At a robot's elbow a bundle of cables, about 35 mm thick, winds round the gearbox as the forearm swings through 288°. At present it would rub over screw heads. Give it a smooth surface to slide on.

Datum: the gearbox flange's outer face, 326 mm in diameter. A round nose of 270 mm stands up from its middle. On a 298 mm circle are sixteen M12 cap screws, with heads 18 wide and 12 high. On the same circle, a quarter turn apart and midway between heads, are four M6 threads, 12 deep. The arm's flat face lies 61 mm above the datum; leave the cables 40 mm of that. Fingers sweep past outside a radius of 184 mm. The load is only the cables' pressure. The quantity is 150 a year, and the part goes on before the arm does.

A thin ring held just above the screw heads does it. Its underside is at 12.5 mm, which clears the 12 mm heads, and it is 3 mm thick. That leaves 45 mm for the cables. It fills the step between the nose and the flange's rim, from a radius of 135.5 to 163 mm. The outer edge is rounded to 2 mm where the bundle slides over it.

Four round feet, 20 mm across, stand on the M6 threads between the heads. The screws sit deep in the feet, on floors 6 mm thick, so their heads end 3.5 mm below the sliding face.

Ring and feet are printed as one piece in PA12, which is smooth, tough and light. At 150 a year that saves a mould, and the dye goes into the surface, so there is no paint to rub off. The weak spot is that the screws bear on plastic, which can creep; they need thread locker.

The model, in CadQuery:

```python
"""Cable guide."""

import cadquery as cq

FLANGE, PILOT, PCD = 326, 270, 298  # the A3 reducer's; z = 0 here is its flange's outer face
CLEAR = 6.6  # M6
GUIDE_LIFT, GUIDE_T, GUIDE_SEAT = 12.5, 3, 6
TOP = GUIDE_LIFT + GUIDE_T

# a smooth cheek over the screw heads: with the nose and the arm's flat face it makes a drum for the cables
cheek = (
    cq.Workplane("XY", origin=(0, 0, GUIDE_LIFT))
    .circle(FLANGE / 2)
    .circle(PILOT / 2 + 0.5)
    .extrude(GUIDE_T)
    .faces(">Z")
    .edges(cq.selectors.RadiusNthSelector(-1))
    .fillet(2)
)

feet = cq.Workplane("XY").polarArray(PCD / 2, 0, 360, 4).circle(20 / 2).extrude(GUIDE_LIFT)

result = (
    cheek.union(feet)
    .copyWorkplane(cq.Workplane("XY", origin=(0, 0, TOP)))
    .polarArray(PCD / 2, 0, 360, 4)
    .cboreHole(CLEAR, 12, TOP - GUIDE_SEAT)
)
```
